To weigh the pull in a rover's tether, a guide pulley sits in this part, which passes the pulley's side force to a load cell. The pulley is 90 mm across and 28 mm wide and turns on an upright 8 mm pin, taken as datum. A fixed upright journal of 10 mm stands 62 mm to one side; 62 mm to the other side is the 2 kN load cell, with an M6 stud square to the line through all three. The tether passes 42 mm in front of the pin and loads it with up to 510 N toward the cell's side. The cell must see no bending, and two parts are needed a year.

A cell that carried the pulley directly would be bent by every off-centre pull. So the part is a lever: it swings on the journal, holds the pulley in its middle and pushes the cell at its far end. With equal arms of 62 mm the cell sees half the load, 255 N.

It is one block of aluminium 6061-T6, 142 × 16 × 40 mm, with a 98 × 30 mm window for the pulley. That leaves 1 mm above and below the pulley, 4 mm at each end, and two 5 mm cheeks. At the pin hole the cheeks carry 255 × 62 = 15,800 Nmm on 373 mm³, or 42 MPa.

The journal's hole is reamed through the full 40 mm, so the lever can't tilt. The pin is a press fit in both cheeks. At 16 mm deep the fork stays well behind the tether. Milling from two sides suits two a year, and pin and journal holes are reamed in one setting, so they stay parallel.

The model, in build123d:

```python
"""Pulley fork. A lever from its pivot to the load cell, which then takes no bending; its origin is the pulley's centre."""

from build123d import *

PIN_GRIP = 0.02
PULLEY_D = 90
FORK_W = 16
FORK_H = 40
FORK_GAP = 30
FORK_ARM = 62
PIVOT_D = 10


def corners(length, width, x=0, y=0):
    return [(x + i * length / 2, y + j * width / 2) for i in (-1, 1) for j in (-1, 1)]


def up(points, z):
    return [Pos(x, y, z) for x, y in points]


def facing(point, way, x_dir=None):
    return Location(Plane(origin=point, x_dir=x_dir, z_dir=way))


def outline(points, plane=Plane.XY):
    return Face(Wire.make_polygon([plane.from_local_coords(p) for p in points]))


def rounded(points, radius, plane=Plane.XY):
    face = outline(points, plane)
    return face.fillet_2d(radius, face.vertices())


def bore(places, profile):
    tool = Solid.revolve(outline(profile, Plane.XZ), 360, Axis.Z)
    add([tool.moved(place) for place in places], mode=Mode.SUBTRACT)


def thread(places, d, depth):
    """Tapped right through."""
    bore(places, [(0, 0), (d / 2, 0), (d / 2, -depth), (0, -depth)])


def ream(places, d, depth):
    """A hole that something fits."""
    bore(places, [(0, 0), (d / 2, 0), (d / 2, -depth), (0, -depth)])


def block(size, at=(0, 0, 0), radius=0, mode=Mode.ADD):
    """A box that stands on at, with rounded upright edges."""
    points = [corners(size[0], size[1], at[0], at[1])[k] for k in (0, 2, 3, 1)]
    plane = Plane.XY.offset(at[2])
    extrude(rounded(points, radius, plane) if radius else outline(points, plane), size[2], dir=(0, 0, 1), mode=mode)


with BuildPart() as fork:
    block((2 * FORK_ARM + 18, FORK_W, FORK_H), (0, 0, -FORK_H / 2))
    with BuildSketch(Plane.XZ):
        RectangleRounded(PULLEY_D + 8, FORK_GAP, 4)
    extrude(amount=FORK_W, both=True, mode=Mode.SUBTRACT)
    ream(up([(0, 0)], FORK_H / 2), 8 - PIN_GRIP, FORK_H)
    ream(up([(FORK_ARM, 0)], FORK_H / 2), PIVOT_D, FORK_H)
    thread([facing((-FORK_ARM, -FORK_W / 2, 0), (0, -1, 0))], 6, FORK_W)

result = fork.part
```
